Each brush roller of a pool robot is a plastic tube, 60 mm outside and 50 mm inside, and needs an end that carries everything beside the brush. Distances run outward from the tube's end face. A 3.2 mm hole for a 2.9 mm screw lies 9 mm inside the tube. A 30 mm wide track starts 5 mm out and runs on a 60 mm diameter; its inner edge needs guiding. From 10.5 to 30.5 mm sits a belt pulley, and from 30.5 to 39 mm a disc, both with hexagonal bores that taper outward by half a degree a side: from 15.7 to 15.35 mm across flats in the pulley, and from 15.21 to 15.06 mm in the disc, which is pressed on.

A bushing for a half-inch axle spans 39.5 to 55 mm, followed by a washer and a DIN 6799 clip for a 10 mm groove, at 56.4 mm. If the roller jams, the belt pulls with 200 N at 15 mm and the pulley passes on 3.4 N m. The tube has to flood. We need 80,000 a year; it runs at 52 rpm in pool water without grease.

One moulding in acetal can be plug, flange, track seat, hexagon and axle together, and it runs wet without grease. The plug fills the 50 mm bore, and a small block inside takes the radial screw. A 67 mm flange covers the tube's end and guides the track, whose seat beside it is 5.5 mm wide.

The hexagon, 15.6 mm across flats at its root and 15.1 mm at its end, locks pulley and disc to the roller without keys. It steps down to a 12.7 mm axle with a rounded nose that finds the bushing, and a groove for the clip.

The middle is hollow to within 3 mm of the tip, to keep the walls even. The hexagon is bent most under the belt: 183 N at the bushing × 32 mm gives 5.9 N m, and over 350 mm³ that is 17 MPa, low for acetal. The worst section is the 3.5 mm web, which passes 5.7 N m from the hub to the plug. As a plate clamped at 21.3 mm radius round a stiff hub of 9.4 mm radius, it sees about 1.5 × 5700 N mm / (21.3 mm × (3.5 mm)²) = 33 MPa, half of acetal's yield strength. Acetal bears notches badly: by the handbook's factors for a shoulder in a bent flat bar, a nearly sharp corner of 0.2 mm radius would raise this about 2.4 times, to 79 MPa, which is past yield. The web's corners at hub and plug therefore have a 1 mm radius, which keeps the peak there to about 1.4 × 33 = 46 MPa. Five 6 mm holes flood the tube, and six ribs stiffen the web between hub and seat. The mould parts at the flange, and two slides form the axle and its groove, and a third the radial hole for the screw.

The part in CadQuery (millimetres):

```python
"""Roller end. Z runs outward from the middle of the tube, whose end face lies at Z = 146.5."""

import math
import cadquery as cq

PILOT = {2.9: 2.3, 3.5: 2.8, 4.2: 3.3}  # cored holes for thread-forming screws
AXLE_D = 12.7
AXLE_TIP = 210
TUBE_D, TUBE_WALL, TUBE_HALF = 60, 5, 146.5
FLANGE_D = 67
FLANGE_X = 151
DISC_X, HEX_AF, CLIP_X = (177.5, 182, 184.5, 185.5), 15.6, 202.9
TUBE_SCREW_X = 137.5
LANE = 8.5
LANE_GAP = 3
LANE_X = 167
WEB_COVE = 1  # radius of the web's inside corners, at hub and plug


def tan(degrees):
    return math.tan(math.radians(degrees))


def peg(d, length, start, direction, draft):
    """A round peg or pin, d across at start, that narrows by its draft along direction."""
    return cq.Workplane(obj=cq.Solid.makeCone(d / 2, d / 2 - length * tan(draft), length, cq.Vector(*start), cq.Vector(*direction)))


def blended(a, b, reach, x, z):
    """The outline of a rectangle, 2a by 2b about (x, 0), with its corners blended over reach."""
    runs = [
        [(a, b - reach), (a, b), (a - reach, b)],
        [(reach - a, b), (-a, b), (-a, b - reach)],
        [(-a, reach - b), (-a, -b), (reach - a, -b)],
        [(a - reach, -b), (a, -b), (a, reach - b)],
    ]
    runs = [[cq.Vector(x + u, v, z) for u, v in run] for run in runs]
    edges = []
    for run, following in zip(runs, runs[1:] + runs[:1]):
        edges += [cq.Edge.makeBezier(run), cq.Edge.makeLine(run[2], following[0])]
    return cq.Wire.assembleEdges(edges)


def hexagon(across, start, end, draft=0.5):
    """The hexagon that keys pulley and disc to a roller end; across is taken at start."""
    narrowed = across - 2 * (end - start) * tan(draft)
    return (
        cq.Workplane("XY", origin=(0, 0, start))
        .polygon(6, across / math.cos(math.pi / 6))
        .workplane(offset=end - start)
        .polygon(6, narrowed / math.cos(math.pi / 6))
        .loft(ruled=True)
    )


def make_roller_end():
    plug, seat, shoulder, axle = TUBE_D / 2 - TUBE_WALL, TUBE_D / 2, LANE_X - LANE - LANE_GAP / 2, AXLE_D / 2

    # half section (radius, height) of plug, flange, seat and hub
    points = [
        (5.6, TUBE_HALF), (plug - 3.7, TUBE_HALF), (plug - 3.4, 130), (plug - 1, 130), (plug - 0.15, 131.5), (plug + 0.02, TUBE_HALF),
        (FLANGE_D / 2, TUBE_HALF), (FLANGE_D / 2 - 0.1, FLANGE_X - 1), (FLANGE_D / 2 - 1, FLANGE_X), (seat + 0.05, FLANGE_X), (seat - 0.05, shoulder - 0.5),
        (seat - 2.4, shoulder - 0.5), (seat - 2.6, 150), (9.4, 150), (9.3, shoulder), (5, shoulder),
    ]
    section = (
        cq.Sketch()
        .polygon(points + points[:1])
        .vertices(cq.selectors.NearestToPointSelector((plug - 3.7, TUBE_HALF, 0)) + cq.selectors.NearestToPointSelector((9.4, 150, 0)))
        .fillet(WEB_COVE)
        .reset()
    )
    end = cq.Workplane("XZ").placeSketch(section).revolve(360, (0, 0, 0), (0, 1, 0))

    end = end.union(hexagon(HEX_AF, shoulder, DISC_X[3] - 0.3))

    axle_pin = (
        cq.Workplane("XZ")
        .moveTo(0, DISC_X[3] - 1)
        .lineTo(axle, DISC_X[3] - 1)
        .lineTo(axle, CLIP_X)
        .lineTo(5, CLIP_X)  # groove for a DIN 6799 clip
        .lineTo(5, CLIP_X + 1.25)
        .lineTo(axle, CLIP_X + 1.25)
        .lineTo(axle, AXLE_TIP - 4.5)
        .tangentArcPoint((axle - 4.5, AXLE_TIP), relative=False)
        .lineTo(0, AXLE_TIP)
        .close()
        .revolve(360, (0, 0, 0), (0, 1, 0))
    )
    end = end.union(axle_pin)

    top, bottom = TUBE_HALF + 0.5, TUBE_SCREW_X - 4
    shrink = (top - bottom) * tan(0.6)
    boss = cq.Solid.makeLoft(
        [blended(3.3 - shrink, 3.05 - shrink, 0.6, 5.3 - plug, bottom), blended(3.3, 3.05, 0.6, 5.3 - plug, top)],
        True,
    )
    end = end.union(cq.Workplane(obj=boss))  # takes the screw

    ribs = cq.Workplane("XY", origin=(0, 0, 149)).polarArray(18.3, 30, 360, 6).rect(19, 1.8).extrude(4)
    end = end.union(ribs)

    bore = (
        cq.Workplane("XZ")
        .polyline([(0, TUBE_HALF), (5.6, TUBE_HALF), (4.6, shoulder + 2), (4.3, 180), (3.2, 185), (2.8, AXLE_TIP - 3), (0, AXLE_TIP - 3)])
        .close()
        .revolve(360, (0, 0, 0), (0, 1, 0))
    )
    end = end.cut(bore)

    floods = cq.Workplane("XY", origin=(0, 0, 140)).polarArray(16, -120, 240, 5).circle(3).extrude(12)
    end = end.cut(floods)  # the tube floods through these

    mouth = TUBE_WALL - TUBE_D / 2 - 1
    end = end.cut(peg(PILOT[2.9] + 0.1, -15 - mouth, (mouth, 0, TUBE_SCREW_X), (1, 0, 0), 0.6))
    end = end.cut(peg(3.6, FLANGE_X - TUBE_SCREW_X - 3.5, (4.2 - plug, 0, FLANGE_X), (0, 0, -1), 1))
    return end


result = make_roller_end()
```
